- Closes the magnetic circuit between two upright limbs of a 50 Hz autotransformer, at top and bottom.
- Limbs: each 44 mm wide and 70 mm deep, centres 100 mm apart. Their ends can be laid to suit the joint you choose.
- The coils are wound beforehand and slipped over the limbs, so the upper joint must be closed afterwards.
- An M6 bolt in an 8 mm insulating sleeve passes through the middle of each corner and clamps it.
- Highest voltage: 0.98 V a turn. Keep the flux density to 1.5 T.
- Coils beside it reach about 110 °C; the whole is dipped in varnish.
- 2,400 a year; there is little money for tooling.

A yoke as wide and deep as the limbs keeps the flux density even: 0.98 / (4.44 × 50 × 0.00308 m² × 0.96) = 1.49 T. The flux runs along the yoke, so I use 0.3 mm grain-oriented strip, sheared along the grain.

A butt joint would leave an air gap across the whole section. Instead the strips interleave with those of the limbs. Each strip is 100 × 44 mm: it covers one corner completely and stops at the inner edge of the other limb. Eight strips make a packet of 2.5 mm, and each of the 28 packets is turned end for end on the last. Laced in like this, the upper yoke can go on after the coils.

The bolt squeezes the full 44 × 44 mm lap. Each strip needs only one hole, 8.3 mm, at the end that covers a corner. Mitred ends would guide the flux better, but square strips need only a shear and one punch.

The model, in build123d:

```python
"""Core yoke."""

from build123d import *

LIMB = 44
STACK = 70
LIMB_X = 50
PACKET = 2.5
SLEEVE_HOLE = 8.3
length = 2 * LIMB_X

with BuildSketch() as strip:
    with Locations((LIMB / 2, 0)):
        Rectangle(length, LIMB)
    with Locations((length / 2, 0)):
        Circle(SLEEVE_HOLE / 2, mode=Mode.SUBTRACT)
with BuildPart() as stack:
    with BuildSketch(*[Plane.XY.offset(k * PACKET - STACK / 2).rotated((0, 0, 180 * k)) for k in range(round(STACK / PACKET))]):
        add(strip.sketch)
    extrude(amount=PACKET)

result = stack.part
```
